The bell joins the spinning parts of a small outrunner motor: magnet ring, shaft and propeller. Heights are from the motor's mounting face.

- Steel ring: 27 mm outside, 25.2 mm bore, from 5 to 15 mm, carried from its top.
- Fourteen magnets glued in that ring, 4.3 mm wide, up to 13 mm high; they need even spacing and a stop.
- Shaft: 5.2 mm nominal at the bell, with a 7 mm shoulder whose top is at 15.1 mm.
- Propeller: seated at 18.5 mm on a face 11 mm across, and clamped by a nut.
- Standing still inside: a 22 mm stator up to 13 mm, with coils to 14.5 mm within 10 mm of the axis.

The gap between magnets and stator is 0.2 mm, so it must run true. Speed 28,000 rpm, torque 0.18 N m. The coils need cooling air. 2,000 a year.

With a 0.2 mm air gap, concentricity comes first. I turn the spigot for the ring and the shaft bore in one chucking, from 7075, which is light and strong enough for thin spokes.

The spigot is 25.27 mm, a 0.07 mm press in the ring. Below it a thinner collar reaches down 1.5 mm between the magnets. Fourteen notches of 4.34 mm, milled in it, space them and stop them at 13 mm. Its 23.2 mm bore clears the stator by 0.6 mm.

The underside of the crown is at 15.1 mm, 0.6 mm over the coils. Six vents leave spokes 1.7 mm wide and at least 1.7 mm deep. At 0.18 N m each spoke takes 2.7 N at its outer end, about 16 MPa in bending. The crown slopes up to the 11 mm propeller seat, and the hub is a solid column between shaft shoulder and propeller, so the nut's clamp never loads the spokes.

The part in CadQuery (millimetres):

```python
"""Motor bell."""

import cadquery as cq

STATOR_Z = 6
STATOR_H = 7
MAGNETS = 14
MAGNET_W = 4.3
COMB_H, COMB_D, MAGNET_PLAY = 1.5, 25.1, 0.04  # teeth on the bell's spigot pilot the flux ring and space the magnets
RING_D = 27
RING_BORE = 25.2
RING_Z = 5
RING_H = 10
RING_TOP = RING_Z + RING_H
BELL_UNDER, BELL_H, BELL_SEAT_D, BELL_INSIDE_D, BELL_BORE = 15.1, 18.5, 11, 23.2, 5.2
BELL_CROWN = [(RING_D / 2, 15.5), (12.2, 16.6), (6.2, 17.9), (BELL_SEAT_D / 2, BELL_H)]
SPOKES, SPOKE_W, VENT_R, VENT_CORNER = 6, 1.7, (6.3, 11.3), 1.1
RING_PRESS = 0.07
LEAD_IN = 0.3


def turned(profile):
    """A solid of revolution about z through (radius, z)."""
    return cq.Workplane("XZ").polyline(profile).close().revolve(360, (0, 0, 0), (0, 1, 0))


def bell_vents():
    return (
        cq.Sketch()
        .circle(VENT_R[1])
        .circle(VENT_R[0], mode="s")
        .parray(VENT_R[1], 0, 360, SPOKES)
        .rect(2 * VENT_R[1], SPOKE_W, mode="s")
        .reset()
        .vertices()
        .fillet(VENT_CORNER)
        .reset()
    )


spigot, comb, low, c = (RING_BORE + RING_PRESS) / 2, COMB_D / 2, STATOR_Z + STATOR_H, LEAD_IN
bell = turned([(BELL_BORE / 2, BELL_UNDER + c), (BELL_BORE / 2 + c, BELL_UNDER), (BELL_INSIDE_D / 2, BELL_UNDER), (BELL_INSIDE_D / 2, low - COMB_H), (comb - c, low - COMB_H), (comb, low - COMB_H + c), (comb, low),
               (spigot, low + c), (spigot, RING_TOP), (RING_D / 2, RING_TOP), *BELL_CROWN, (BELL_BORE / 2, BELL_H)])
magnet_gaps = (
    cq.Workplane("XY", origin=(0, 0, low))
    .polarArray(comb, 0, 360, MAGNETS)
    .rect(3, MAGNET_W + MAGNET_PLAY)
    .extrude(-COMB_H)
)
vents = cq.Workplane("XY").placeSketch(bell_vents()).extrude(BELL_H)

result = bell.cut(magnet_gaps).cut(vents)
```
